- Part between a small servo's motor room and gear room; it sets the gear centres.
- Datum: gear-pin axis, at the case ledge that the part rests on; +x toward the output.
- Case seat: 25.1 x 10.7 mm, 1.8 deep, centred on the datum, with posts of 1.15 mm radius at x ±12.0, y ±4.75. Above it the cover is 24.7 x 10.3 mm inside, posts 1.55 mm.
- Case below the ledge: 24.4 x 10.0 mm inside, narrowing 0.8° a side downward, posts 1.2 mm. Case outside: 26.4 x 12.0 mm at z = 1.8, narrowing 1° a side downward.
- Motor below, x = -5.4: 10 mm round with flats 8 apart, 12 long; front boss 4.0 mm, 0.8 high.
- Output bush, x = 5.85: shank 2.425 mm, 2.0 long; flange rests at z = 1.0; 20 N sideways.
- Pin 1.2 mm, lower end z = 0.45, 13 N sideways; its shim rests at z = 1.7.
- First wheel on the pin: 9.0 mm across, from z = 1.8.
- Potentiometer below the bush: recess 4.45 mm, 1.1 deep; two clips 2.4 wide, inner faces y ±3.95, hooking at z = 1.1.
- Lead slot at the +x end: 4.6 wide at z = -9.7, flaring 1° a side upward; close it down to z = -7.675, onto the lead's rubber strain relief, whose 2.4 mm high neck is squeezed by 0.35 mm.
- 50,000 a year.

Gear centres depend on this part, so it is moulded in glass-filled nylon, which is stiffer and grows less in damp air than plain nylon. Moulding alone does not place the holes closely enough. The 2.4 mm bush seat and the 4.02 mm motor pilot are reamed afterwards, within a position zone of 0.04 mm.

The plate is 1.0 mm thick. A boss under it lengthens the bush seat to 2.0 mm and also centres the potentiometer. A cradle 2.5 mm deep, with a 0.06 mm glue gap, holds the motor against its torque.

The pin's seat is 1.21 mm across, with three ribs that leave 1.11 mm. The ribs crush and grip the 1.2 mm pin without bursting the boss.

The rim sits in the case and a lip above it centres the cover. Both are cut away round the first wheel, which is wider than the space inside the lip. A tongue at the +x end fills the lead slot from above.

CAD program (CadQuery, mm):

```python
"""Deck. z = 0 is the underside of the servo's case, 15.2 mm below the brief's datum; x and y are the brief's."""

import math
import cadquery as cq

LENGTH, WIDTH = 26.4, 12.0
SEAM_Z = 17.0
CASE_DRAFT = 1.0
OUTPUT_X = 5.85
SCREW_X, SCREW_Y = 12.0, 4.75
CASE_WALL = 1.0
RIM_WALL = 0.65
ROOM_DRAFT = 0.8
COVER_WALL = 0.85
INSIDE_R = 0.3
CASE_POST_R, COVER_POST_R = 1.15, 1.55
FIT, SNUG = 0.1, 0.05  # play a side between mouldings, and where a seat locates a part
LEAD_IN, SHORT_LEAD_IN = 0.3, 0.2  # the short one where a seat is only about 1 mm deep
DECK_Z, DECK_T, DECK_RIM = 15.2, 1.0, 1.1
LIP_Z, GAP_R, GAP_Z = 17.9, 5.7, 16.6  # lip and rim are cut down round wheel 1
BUSH_SEAT_D, BUSH_BOSS_D, BUSH_BOSS_L = 2.4, 4.4, 1.0  # the boss hangs under the deck and pilots the potentiometer
MODULE = 0.3
PINION_TEETH = {1: 7, 2: 8, 3: 9, 4: 8}
WHEEL_TEETH = {1: 29, 2: 31, 3: 30, 4: 31}
SHIFT = {1: 0.55, 2: 0.5, 3: 0.5, 4: 0.5}  # plus on the pinion, against undercut; minus on the wheel
WHEEL_Z = {1: 17.0, 2: 18.2, 3: 19.7, 4: 21.5}  # each at the bottom of its end play
CENTRES = {k: MODULE * (PINION_TEETH[k] + WHEEL_TEETH[k]) / 2 for k in SHIFT}
PIN_X = OUTPUT_X - CENTRES[4]
MOTOR_X = PIN_X - CENTRES[1]
PIN_D = 1.2
PIN_Z = 15.65
PIN_BOSS_R = 1.6
PIN_PRESS = 0.09
LOWER_SEAT_D, CRUSH_RIBS, CRUSH_RIB_R = PIN_D + 0.01, 3, 0.15
SHIM_T = 0.1
PIN_BOSS_Z = WHEEL_Z[1] - SHIM_T
BUSH_Z = DECK_Z - BUSH_BOSS_L
MOTOR_D = 10.0
MOTOR_FLATS = 8.0
MOTOR_BOSS_D = 4.0
CRADLE_WALL, CRADLE_H, GLUE_GAP, MOTOR_PILOT_D = 0.8, 2.5, 0.06, MOTOR_BOSS_D + 0.02
CLIP_W = 2.4
CLIP_Y = 3.95
LEAD_Z = 6.5
RELIEF_NECK = (4.6, 2.4)
RELIEF_SQUEEZE = 0.35  # the slot is this much lower than the neck, so that the relief grips the lead
SLOT_Z = LEAD_Z - (RELIEF_NECK[1] - RELIEF_SQUEEZE) / 2
TONGUE_Z = 2 * LEAD_Z - SLOT_Z
SCREW_SPOTS = [(sx * SCREW_X, sy * SCREW_Y) for sx in (-1, 1) for sy in (-1, 1)]


def level(z, x=0.0):
    return cq.Workplane("XY", origin=(x, 0, z))


def end_wall_x(z, inset=0.0):
    """Where the lower case's drafted end wall stands at height z."""
    return LENGTH / 2 - inset - (SEAM_Z - z) * math.tan(math.radians(CASE_DRAFT))


def double_d(d, flats):
    return cq.Sketch().circle(d / 2).rect(2 * d, flats, mode="i").clean()


def room_outline(inset, post_r):
    """The case's plan, set in from its outside and scalloped round the four screw posts."""
    posts = [cq.Location((x, y, 0), (0, 0, 1), 0 if x > 0 else 180) for x, y in SCREW_SPOTS]
    return (
        cq.Sketch()
        .rect(LENGTH - 2 * inset, WIDTH - 2 * inset)
        .push(posts)
        .circle(post_r, mode="s")
        .reset()
        .vertices()
        .fillet(2 * INSIDE_R)
        .reset()
    )


def room(inset, post_r, mouth_z, floor_z):
    """A drafted hollow of that plan, rounded into its floor."""
    return (
        level(mouth_z)
        .placeSketch(room_outline(inset, post_r))
        .extrude(floor_z - mouth_z, taper=ROOM_DRAFT)
        .faces("<Z")
        .edges()
        .fillet(INSIDE_R)
    )


def motor_outline(grow=0.0):
    return double_d(MOTOR_D + 2 * grow, MOTOR_FLATS + 2 * grow)


def slot_outline(bottom_z, play=0.0):
    """The lead slot seen along x; it widens toward the rim."""
    half = RELIEF_NECK[0] / 2 - play
    low, high = (half + (z - SLOT_Z) * math.tan(math.radians(CASE_DRAFT)) for z in (bottom_z, SEAM_Z))
    return cq.Sketch().polygon(
        [(-low, bottom_z), (low, bottom_z), (high, SEAM_Z), (-high, SEAM_Z), (-low, bottom_z)]
    )


def lead_in(x, y, z, d, depth, down=True):
    """The cone that chamfers the mouth of an upright hole."""
    wide, narrow = d / 2 + depth, d / 2
    if down:
        return cq.Solid.makeCone(narrow, wide, depth, cq.Vector(x, y, z - depth))
    return cq.Solid.makeCone(wide, narrow, depth, cq.Vector(x, y, z))


stock = 0.0

plate_top = DECK_Z + DECK_T
lip = (
    level(SEAM_Z)
    .placeSketch(room_outline(COVER_WALL + FIT, COVER_POST_R + FIT + SNUG))
    .extrude(LIP_Z - SEAM_Z, taper=3)
    .faces(">Z")
    .edges()
    .chamfer(LEAD_IN)
)
deck = (
    level(DECK_Z)
    .placeSketch(room_outline(RIM_WALL + FIT, CASE_POST_R + FIT))
    .extrude(SEAM_Z - DECK_Z)
    .union(lip)
    .cut(room(RIM_WALL + DECK_RIM, COVER_POST_R + DECK_RIM, LIP_Z, plate_top))
    .cut(level(GAP_Z, PIN_X).circle(GAP_R).extrude(LIP_Z - GAP_Z))
)

# Tongue, flush with the end wall
tongue_back = end_wall_x(TONGUE_Z, CASE_WALL - SNUG)
end_wall = (
    cq.Workplane("XZ")
    .polyline(
        [
            (tongue_back, TONGUE_Z),
            (end_wall_x(TONGUE_Z), TONGUE_Z),
            (end_wall_x(SEAM_Z), SEAM_Z),
            (tongue_back, SEAM_Z),
        ]
    )
    .close()
    .extrude(WIDTH / 2, both=True)
)
tongue = (
    cq.Workplane("YZ", origin=(LENGTH / 2 - 2, 0, 0))
    .placeSketch(slot_outline(TONGUE_Z, SNUG))
    .extrude(3)
    .intersect(end_wall)
)
deck = deck.union(tongue)

# Motor cradle
cradle = (
    level(DECK_Z, MOTOR_X)
    .placeSketch(motor_outline(GLUE_GAP + CRADLE_WALL))
    .extrude(-CRADLE_H)
    .cut(level(DECK_Z, MOTOR_X).placeSketch(motor_outline(GLUE_GAP)).extrude(-CRADLE_H))
)
mouth = cradle.faces("<Z").val()
cradle = cradle.newObject(mouth.innerWires()).edges().chamfer(LEAD_IN)
deck = deck.union(cradle)

# Boss of the bush
bush_boss = level(BUSH_Z, OUTPUT_X).circle(BUSH_BOSS_D / 2).extrude(BUSH_BOSS_L).faces("<Z").edges().chamfer(LEAD_IN)
deck = deck.union(bush_boss)

# The bush's seat and the motor's pilot hole, at their reamed size; with stock above 0 they are drawn as moulded
for x, d in ((OUTPUT_X, BUSH_SEAT_D), (MOTOR_X, MOTOR_PILOT_D)):
    deck = deck.cut(level(BUSH_Z, x).circle(d / 2 - stock).extrude(plate_top - BUSH_Z))
deck = deck.cut(lead_in(OUTPUT_X, 0, plate_top, BUSH_SEAT_D - 2 * stock, LEAD_IN + stock))
deck = deck.cut(lead_in(MOTOR_X, 0, DECK_Z, MOTOR_PILOT_D - 2 * stock, SHORT_LEAD_IN + stock, down=False))

# Boss of the middle pin
deck = deck.union(level(plate_top, PIN_X).circle(PIN_BOSS_R).extrude(PIN_BOSS_Z - plate_top, taper=3))

# Its seat: the ribs grip the pin without bursting the boss
ribs = (
    level(PIN_Z, PIN_X)
    .polarArray((PIN_D - PIN_PRESS) / 2 + CRUSH_RIB_R, 0, 360, CRUSH_RIBS)
    .circle(CRUSH_RIB_R)
    .extrude(PIN_BOSS_Z - PIN_Z)
)
pin_seat = level(PIN_Z, PIN_X).circle(LOWER_SEAT_D / 2).extrude(PIN_BOSS_Z - PIN_Z).cut(ribs)
deck = deck.cut(pin_seat).cut(lead_in(PIN_X, 0, PIN_BOSS_Z, PIN_D - 2 * PIN_PRESS, LEAD_IN))

# Notches for the potentiometer's clips
notches = (
    level(DECK_Z, OUTPUT_X)
    .pushPoints([(0, side * (CLIP_Y - SNUG + 1)) for side in (-1, 1)])
    .rect(CLIP_W + 2 * SNUG, 2)
    .extrude(LIP_Z - DECK_Z)
)
deck = deck.cut(notches)

result = deck
```
